Please design the piece that connects a clamp's piston rod to its linkage. The datum is the centre of the 10 mm roller pin, with x forward.

- Link: 10 mm thick, 8.5 mm end radius. It swings from straight ahead to straight down.
- Rollers: 20 mm diameter, one each side, inner faces 7.35 mm off the middle.
- Stop plate: met at x = 10.5 mm when closed.
- Rod: M8 stud, 14 mm long, with its shoulder at x = −41.5 mm.
- Sensor flag: 1.5 mm sheet with a 14.7 mm square eye, held between that shoulder and this piece. It must not turn.
- Room in the head: 20 mm wide, from 11 mm below the pin to 10 mm above.

The rod pushes with 754 N and pulls with 686 N. The stop takes 1,060 N and a blow in each closing stroke. 1,500 a year, greased and enclosed.

Little width is left between link and rollers. The slot is 10.2 mm and the cheeks end at 7.25 mm, 0.1 mm short of the rollers, so each cheek is 2.15 mm thick. The rod's push puts about 20 MPa on the pin holes, which is low, but the same thin cheeks strike the stop. That is why I mill the piece from tempered 42CrMo4 bar.

Behind x = −11 mm the body widens to 19 mm, 1 mm clear of the rollers. It is 17 mm high. The slot's floor at −9.5 mm clears the link's end by 1 mm, and the slot is open in front and below for the swing. Both cheeks are reamed in line before the slot is cut.

At the rear, a groove 15 mm wide and 1 mm deep keeps the flag's eye from turning. The M8 thread is 15 mm deep. Its first 1.5 mm is opened to 8.2 mm to clear the stud's run-out.

The part in build123d (millimetres):

```python
"""Fork."""

from math import radians, sqrt, tan
from build123d import *

LEAD_IN = 0.3
DRILL_POINT = 140
TAP_DRILL = {3: 2.5, 4: 3.3, 5: 4.2, 6: 5, 8: 6.8}
PIN_D = 10
PIN_HOLE = PIN_D + 0.03
LINK_SLOT = 10.2
FORK_NOSE, FORK_REAR, FORK_HIGH, FORK_T, FORK_NOSE_R, FORK_SLOT_FLOOR = 10.5, -41, 17, 19, 4, -9.5
CHEEK_OUTER, CHEEK_REAR = 7.25, -11  # the cheeks are set in for the rollers
FLAG_SEAT_WIDTH, FLAG_SEAT_DEPTH = 15, 1
FORK_THREAD, FORK_MOUTH_D, FORK_MOUTH_DEPTH = (8, 15, 18), 8.2, 1.5


def outline(*corners):
    """A sketch through corners (x, y) or (x, y, radius)."""
    points = [c[:2] for c in corners]
    clockwise = sum(a[0] * b[1] - b[0] * a[1] for a, b in zip(points, points[1:] + points[:1])) < 0
    with BuildSketch() as sketch:
        Polygon(*(points[::-1] if clockwise else points), align=None)
        for x, y, radius in (c for c in corners if len(c) == 3):
            fillet(sketch.vertices().sort_by_distance((x, y, 0))[0], radius)
    return sketch.sketch


def turned(*corners):
    """A body of revolution about Z through corners (radius, z)."""
    with BuildPart() as body:
        revolve(Plane.XZ * outline(*corners), Axis.Z)
    return body.part


def point_length(d, angle=DRILL_POINT):
    return d / 2 / tan(radians(angle / 2))


def mouth(d):
    return [(0, 0), (d / 2 + LEAD_IN, 0), (d / 2, -LEAD_IN)]


def blind_hole(d, depth, drill, drill_depth):
    """A tapped or reamed hole along -Z, over its drilled hole."""
    return turned(*mouth(d), (d / 2, -depth), (drill / 2, -depth), (drill / 2, -drill_depth), (0, -drill_depth - point_length(drill)))


def tapped_hole(d, depth, drill_depth):
    return blind_hole(d, depth, TAP_DRILL[d], drill_depth)


def seat(d, depth):
    """A flat-bottomed bore along -Z with a lead-in."""
    return turned(*mouth(d), (d / 2, -depth), (0, -depth))


def eye(d, depth):
    """A bore right through along -Z, with a lead-in at both ends."""
    return turned(*mouth(d), (d / 2, LEAD_IN - depth), (d / 2 + LEAD_IN, -depth), (0, -depth))


def facing(normal, *places):
    return [Plane(place, z_dir=normal).location for place in places]


def fork_outline():
    high = FORK_HIGH / 2
    return outline((FORK_REAR, -high), (FORK_NOSE, -high, FORK_NOSE_R), (FORK_NOSE, high, FORK_NOSE_R), (FORK_REAR, high))


with BuildPart() as fork:
    extrude(fork_outline(), FORK_T / 2, both=True)
    with Locations(*[(CHEEK_REAR + FORK_T, 0, side * (CHEEK_OUTER + FORK_T / 2)) for side in (1, -1)]):
        Box(2 * FORK_T, FORK_T, FORK_T, mode=Mode.SUBTRACT)
    with Locations((0, 0, CHEEK_OUTER)):
        add(eye(PIN_HOLE, 2 * CHEEK_OUTER), mode=Mode.SUBTRACT)
    with Locations((FORK_SLOT_FLOOR + FORK_T, 0)):
        Box(2 * FORK_T, FORK_T, LINK_SLOT, mode=Mode.SUBTRACT)
    with Locations((FORK_NOSE, 0, LINK_SLOT / 2), (FORK_NOSE, 0, -LINK_SLOT / 2)):  # lead-in for the link
        Box(LEAD_IN * sqrt(2), FORK_HIGH, LEAD_IN * sqrt(2), rotation=(0, 45, 0), mode=Mode.SUBTRACT)
    with Locations((FORK_REAR, 0)):
        Box(2 * FLAG_SEAT_DEPTH, FORK_T, FLAG_SEAT_WIDTH, mode=Mode.SUBTRACT)
    with Locations(*facing((-1, 0, 0), (FORK_REAR + FLAG_SEAT_DEPTH, 0, 0))):
        add(tapped_hole(*FORK_THREAD), mode=Mode.SUBTRACT)
        add(seat(FORK_MOUTH_D, FORK_MOUTH_DEPTH), mode=Mode.SUBTRACT)

result = fork.part
```
